Lower half of a drone's removable battery case. Datum: craft's centre line, y aft, z up, mm.

- It slides forward into a tunnel 33.8 wide, between a deck at z = 16.2 and a roof at 38.4. The front stops at y = -14; the tail may reach y = 63 and be wider there. The deck's opening has 2.4 mm chamfers in its lower corners, to refuse an inverted pack.
- A lid is welded on ultrasonically at z = 37.1; from y = 30 aft it reaches down inside the walls to z = 36.5. It has a latch tongue 13 wide at the tail, whose end dips to z = 33.4.
- Inside: two cells, 30 x 52 x 8.5, their long edges rounded by 2, stacked, starting at y = -5.5, and held to the floor and to each other by double-sided tape; and two upright boards, 29 x 16 x 0.8, their corners rounded by 1.5, with front faces at y = -8.6 and 56.
- The front board's socket, 14 x 6, faces forward at z = 29. Lugs on its sides reach out 1.5, lie between y = -12.85 and -11.65, and must take the mating force.
- The rear board's USB-C port, 8.94 x 3.26, faces down at y = 54.4, with a light 7.5 to its left.

People drop batteries. 100,000 a year.

Drops and a welded lid point to PC-ABS, injection moulded with 1 mm walls. The box is 33.2 mm wide, 0.3 mm clear of the tunnel on each side, and runs from y = -14 to 62. Chamfers of 2 mm along the lower edges match the deck's opening; a pack held upside down shows its square edges there and stops.

Everything inside drops in from above, so one core forms it. Slots in the side walls hold the two boards. A low wall at each end of the cells sets their place, but it is the tape that keeps them off the boards in a drop: a wall 14 mm wide and 1.25 thick yields at some 27 N, 50 times the cells' weight, and a fall on a hard floor brings several hundred times. At 500 times the lower tape bears 265 N; over the cell's whole flat side, 26 x 52 mm, that is 0.2 N/mm², and acrylic tape holds some 0.5 for a moment. So both tapes must cover that whole side. Beside the socket two angled ribs stand behind its lugs, so the mating force goes into the case. Their feet end within the wall; carried straight down, they would break out through the chamfer at the front by up to 0.9 mm.

The front wall is notched for the socket and the tail wall for the latch; the floor of that notch, at z = 33.4, stops the tongue before it is overbent. Port and light look out through the floor. Two small ribs on each side at the tail give the fingers a grip.

An ultrasonic weld needs a pointed ridge to melt: a flat rim heats unevenly over its whole 1 mm, and the lid may come off in a drop. So a ridge 0.3 mm high and 0.4 wide runs along the rim's middle. At front and tail it stops 8 mm from the centre line, 1.5 mm short of the latch's tongue, which must stay free.

The part in CadQuery (millimetres):

```python
"""Battery tray."""

import math
import cadquery as cq

THIN_WALL = 1
RIB_DRAFT = 0.6  # ribs, bosses and bores
PACK_HALF = 16.6
PACK_Y = (-14, 62)
PACK_Z = (16.3, 38.1)
PACK_R = (1.5, 1.8)  # corners at either end
PACK_KEY = 2
GRIP_Y, GRIP = (57.3, 59.5), (1.1, 0.7)  # ribs on its sides: width and height
LID_Z, PACK_FLOOR = PACK_Z[1] - THIN_WALL, PACK_Z[0] + THIN_WALL
CELL, CELL_Y = (30, 52, 8.5), -5.5  # 2.2 mm stay free between them and the lid's thick part: 8% of swelling, and the latch's dip
PACK_BOARD, PACK_BOARD_Y, CHARGER_Y, GUIDE_H = (29, 16, 0.8), -8.6, 56, 6.5
USB = (8.94, 3.26, 7.35)
CHARGE_LED_X = 7.5
PLUG = (14, 6, 6)
PLUG_Z = 29
LUG = (1.5, 1.2)  # at the sides of plug and socket, in slots that take the mating force: reach and thickness
LATCH_W = 13
LATCH_T = 1.6
LATCH_STOP = 3.1
WELD_RIDGE = (0.4, 0.05, 0.3)  # on the rim, melted to weld the lid on: width at foot and tip, height
WELD_START = 8  # from the centre line, clear of both notches and the latch


def tan(degrees):
    return math.tan(math.radians(degrees))


def paired(solid):
    return solid.mirror("YZ", union=True)


def outline(x0, x1, y0, y1, r0, r1, z):
    """A rectangular wire at height z, its corners rounded by r0 at y0 and by r1 at y1."""
    k = 1 - math.sqrt(0.5)
    return (
        cq.Workplane("XY", origin=(0, 0, z))
        .moveTo(x0 + r0, y0)
        .lineTo(x1 - r0, y0)
        .threePointArc((x1 - k * r0, y0 + k * r0), (x1, y0 + r0))
        .lineTo(x1, y1 - r1)
        .threePointArc((x1 - k * r1, y1 - k * r1), (x1 - r1, y1))
        .lineTo(x0 + r1, y1)
        .threePointArc((x0 + k * r1, y1 - k * r1), (x0, y1 - r1))
        .lineTo(x0, y0 + r0)
        .threePointArc((x0 + k * r0, y0 + k * r0), (x0 + r0, y0))
        .close()
        .val()
    )


def loft(*wires):
    return cq.Workplane(obj=cq.Solid.makeLoft(list(wires), True))


def prism(x0, x1, y0, y1, z0, z1):
    """A rectangle extruded from z0 to z1, narrowing on the way by RIB_DRAFT."""
    return (
        cq.Workplane("XY", origin=((x0 + x1) / 2, (y0 + y1) / 2, z0))
        .rect(x1 - x0, y1 - y0)
        .extrude(z1 - z0, taper=RIB_DRAFT)
    )


def opening(x0, x1, y0, y1, z0, z1):
    """A rectangle at z0, widening toward z1 by RIB_DRAFT."""
    spread = (z1 - z0) * tan(RIB_DRAFT)
    return prism(x0 - spread, x1 + spread, y0 - spread, y1 + spread, z1, z0)


def grip(y):
    """A rib on the tray's side, narrowing downward."""
    x0, x1, half, r = PACK_HALF - 0.8, PACK_HALF + GRIP[1], GRIP[0] / 2 + 0.1, 0.4
    foot = PACK_Z[0] + 2 * PACK_KEY
    n = (LID_Z - foot) * tan(RIB_DRAFT)
    return loft(
        outline(x0, x1, y - half, y + half, r, r, LID_Z),
        outline(x0 + n, x1 - n, y - half + n, y + half - n, r - n, r - n, foot),
    )


def lug_guides(wall_y, z0, z1):
    """Two angled ribs on a wall at wall_y; a connector's lugs slide down behind them."""
    x0, x1, gap = PLUG[0] / 2 + 0.15, PLUG[0] / 2 + LUG[0] + 0.1, LUG[1] + 0.02
    leg = prism(x1, x1 + 1.25, wall_y - 0.5, wall_y + gap + 1.25, z0, z1)
    return leg.union(prism(x0, x1 + 1.25, wall_y + gap, wall_y + gap + 1.25, z0, z1))


PACK_BOARDS_Y = (PACK_BOARD_Y, CHARGER_Y)


def socket_notch():
    return opening(-PLUG[0] / 2 - 0.1, PLUG[0] / 2 + 0.1, PACK_Y[0] - 1, PACK_Y[0] + 2, PLUG_Z - PLUG[2] / 2, PACK_Z[1])


def latch_notch():
    """In the tray's end wall; its floor stops the tongue."""
    return opening(-LATCH_W / 2 - 0.3, LATCH_W / 2 + 0.3, PACK_Y[1] - 2, PACK_Y[1] + 1, PACK_Z[1] - LATCH_T - LATCH_STOP, PACK_Z[1])


def pack_outline(inset, z):
    r0, r1 = [max(r - inset, 0.3) for r in PACK_R]
    return outline(-PACK_HALF + inset, PACK_HALF - inset, PACK_Y[0] + inset, PACK_Y[1] - inset, r0, r1, z)


def pack_body(inset=0):
    """The tray's outer form; with inset, the room inside."""
    knee = PACK_Z[0] + PACK_KEY + inset * tan(22.5)
    narrow, rise = inset + (LID_Z - knee) * tan(RIB_DRAFT), knee - PACK_Z[0] - inset
    return loft(pack_outline(inset, LID_Z), pack_outline(narrow, knee), pack_outline(narrow + rise, knee - rise))


def weld_ridge():
    """Along the middle of the rim's left half."""
    foot, tip, height = WELD_RIDGE
    outer, inner = [
        loft(*[pack_outline((THIN_WALL + side * width) / 2, z) for width, z in ((foot, LID_Z), (tip, LID_Z + height))])
        for side in (-1, 1)
    ]
    half = cq.Workplane("XY", origin=(WELD_START, PACK_Y[0], PACK_FLOOR)).box(
        PACK_HALF - WELD_START, PACK_Y[1] - PACK_Y[0], PACK_Z[1] - PACK_FLOOR, centered=False
    )
    return outer.cut(inner).intersect(half)


w, _, t = PACK_BOARD
tray = pack_body()
for y in GRIP_Y:
    tray = tray.union(paired(grip(y)))
tray = tray.cut(pack_body(THIN_WALL))

# guides for the two boards and the socket; a wall at each end of the cells
for y in PACK_BOARDS_Y:
    guide = prism(w / 2 - 1, PACK_HALF - 0.6, y - 1.2, y + t + 1.2, PACK_FLOOR - 0.3, PACK_FLOOR + GUIDE_H)
    tray = tray.union(paired(guide.intersect(pack_body(THIN_WALL / 2))))
    slot = opening(-w / 2 - 0.1, w / 2 + 0.1, y - 0.1, y + t + 0.1, PACK_FLOOR, LID_Z)
    tray = tray.cut(slot.intersect(pack_body(THIN_WALL)))
guide = lug_guides(PACK_Y[0] + THIN_WALL + 0.1, PACK_FLOOR - 0.3, PLUG_Z + PLUG[2] / 2)
tray = tray.union(paired(guide.intersect(pack_body(THIN_WALL / 2))))
for y, half, height in ((CELL_Y - 1.3, PLUG[0] / 2, 14), (CELL_Y + CELL[1] + 0.7, PLUG[0] / 2, 12)):
    tray = tray.union(prism(-half, half, y, y + 1.25, PACK_FLOOR, PACK_FLOOR + height))
tray = tray.cut(socket_notch()).cut(latch_notch())
tray = tray.union(paired(weld_ridge()))

# the charging port and its light look out through the floor, so the pack must come out to be charged
port = cq.Workplane("XY", origin=(0, CHARGER_Y - USB[1] / 2, PACK_Z[0]))
tray = tray.cut(port.rect(USB[0] + 0.3, USB[1] + 0.3).extrude(THIN_WALL).edges("|Z").fillet(1.2 + 0.15))
light = cq.Workplane("XY", origin=(CHARGE_LED_X, CHARGER_Y - USB[1] / 2, PACK_Z[0]))
tray = tray.cut(light.circle(1.4 / 2).extrude(THIN_WALL))

result = tray
```
